A sliding fork of a pallet handler is screwed to this part, which hangs from a cross pin 985 mm above the floor and leans on a guide at its foot. The fork's shank is 80 mm wide and drilled for countersunk M12 screws at heights of 235, 345, 725, 815, 905 and 955 mm; behind, two 20 mm webs that hold the pin's eye are welded on at 26 mm either side of the middle, from 942 mm up, the lug of a 9 kN cylinder at 400 or 660 mm, and a bearing shoe between 85 and 140 mm takes two M8 screws at 100 mm height, 22 mm either side. The part slides under a fixed cross plate, which stands from 975 mm up, 4 to 7 mm behind the shank, and past guide bars that start 20 mm behind the shank. One fork carries 575 kg at 600 mm ahead of the shank and may see 4.5 kN sideways on its blade, and 300 of these parts are made yearly.

The shank is much the stiffer member, so the carrier only has to join fork, eye and shoe. It is a strip of S355, 80 mm wide like the shank and 15 mm thick, cut from plate. That thickness gives the M12 threads 1.25 diameters and leaves 5 mm to the guide bars, so no screw may stand out behind by more than that.

It runs from 85 mm, level with the shoe's foot, to 972 mm, 3 mm below the cross plate, which gives the webs 30 mm of its height to be welded to.

A side load on the blade twists the shank against the eye. The top screw, at 955 mm, stands between the two webs, where that twist enters the carrier; without it the screw at 905 mm would take it from below the webs.

Two M8 holes at the foot are countersunk on the fork's side, so the shoe's screws lie flush under the shank. The holes are drilled after welding, because welding the webs pulls the strip and the fork's holes are fixed.

The part in build123d (millimetres):

```python
"""Inner carrier, drawn flat: x = 0 is its middle, y the height above the floor, and z = 15 the face that the fork lies on."""

from build123d import *

DOWN = (0, 0, -1)
CLEAR = {3: 3.4, 4: 4.5, 5: 5.5, 6: 6.6, 8: 9, 10: 11, 12: 13.5, 16: 17.5, 20: 22}  # ISO 273 medium


def grid(us, vs):
    return [(u, v) for u in us for v in vs]


def pair(size, middle=0):
    return (middle + size, middle - size)


FORK_W = 80
FORK_BOLTS = (235, 345, 725, 815, 905)
INNER_FORK_BOLTS = (*FORK_BOLTS, 955)  # the top one, between the webs of the eye, takes a side load on the blade
CARRIER_T = 15
CARRIER_Z = (85, 972)
SHOE_SCREWS = grid(pair(22), [100])
CUT = Mode.SUBTRACT


def outline(*corners, mode=Mode.ADD):
    """A closed outline in the open sketch; a third number rounds that corner."""
    face = Face(Wire.make_polygon([c[:2] for c in corners]))
    face = face if face.normal_at().Z > 0 else -face
    for u, v, radius in (c for c in corners if len(c) == 3 and c[2]):
        face = face.fillet_2d(radius, [face.vertices().sort_by_distance((u, v, 0))[0]])
    add(face, mode=mode)


def panel(u0, u1, v0, v1, radius=0, mode=Mode.ADD):
    outline((u0, v0, radius), (u1, v0, radius), (u1, v1, radius), (u0, v1, radius), mode=mode)


def holes(points, d):
    with Locations(*points):
        Circle(d / 2, mode=CUT)


def turned(*corners, mode=Mode.ADD):
    """A profile of (radius, z) corners revolved about z."""
    with BuildSketch(Plane.XZ) as profile:
        outline(*corners)
    revolve(profile.sketch, Axis.Z, mode=mode)


def sunk(points, way, *corners):
    """Holes of one (radius, depth) profile, sunk along way."""
    with BuildPart() as tool:
        turned((0, 0), *corners, (0, corners[-1][1]) if corners[-1][0] else corners[-1])
    add([Plane(p, z_dir=way) * tool.part for p in points], mode=CUT)


def countersink(points, way, m, through, below=0):
    """Clearance holes for ISO 10642 heads, which lie flush or so far below the face."""
    head, hole = 1.12 * m + 0.05 + below, CLEAR[m] / 2
    sunk(points, way, (head, 0), (hole, head - hole), (hole, through))


def at_z(z, points):
    return [(x, y, z) for x, y in points]


def carrier_plate(bolts):
    with BuildSketch() as face:
        panel(*pair(-FORK_W / 2), *CARRIER_Z)
        holes(grid([0], bolts), 12)
    extrude(face.sketch, CARRIER_T)


with BuildPart() as part:
    carrier_plate(INNER_FORK_BOLTS)
    countersink(at_z(CARRIER_T, SHOE_SCREWS), DOWN, 8, CARRIER_T)

result = part.part
```
